Reagent bottles and rinse cups, both 26 mm across, stand in a rack made for bottles of up to 35 mm, and this loose part centres them so that a 5 mm probe meets the open neck. The rack's top plate is 3 mm thick with 35.4 mm holes, the nearest of them 40 mm apart; the bottles stand on a floor 66 mm below the plate's top, and their sides stay straight to at least 4 mm above it. Staff lift the part out by hand to fit larger bottles and wash it with the rack. Seven go with each machine, 1,400 a year.

The part hangs in the plate's hole by a flange, so it needs no fastening and lifts out with two fingers. I turn it from acetal bar, which withstands buffers and washing and slides easily on the bottle. A plain ring like this comes off the lathe complete, and a mould would have to be paid for first.

The bore is 26.5 mm and the body 35 mm. Together the two fits let the bottle stand 0.25 + 0.2 = 0.45 mm off centre, little beside the probe's width. The flange is 38 mm across: it rests 1.3 mm on the rim all round and leaves 2 mm to the next one.

The body reaches 8 mm below the flange. This is enough because the bottle stands on the floor, and the ring only steadies it near the top. The 2 mm flange stays below the end of the bottle's straight side.

CAD program (CadQuery, mm):

```python
"""Bottle adapter."""

import cadquery as cq

adapter_bores = {"narrow": 22.5, "bottle": 26.5, "wide": 30.5}


def turned(profile):
    """A round piece from its half section: radius, height."""
    return cq.Workplane("XZ").polyline(profile).close().revolve(360, (0, 0), (0, 1))


def adapter(bore, length):
    """Hangs in the reagent rack's top plate."""
    return turned([(bore / 2, 2), (18.5, 2), (19, 1.5), (19, 0), (17.5, 0), (17.5, 0.5 - length), (17, -length), (bore / 2, -length)])


def make_bottle_adapter():
    return adapter(adapter_bores["bottle"], 8)


result = make_bottle_adapter()
```
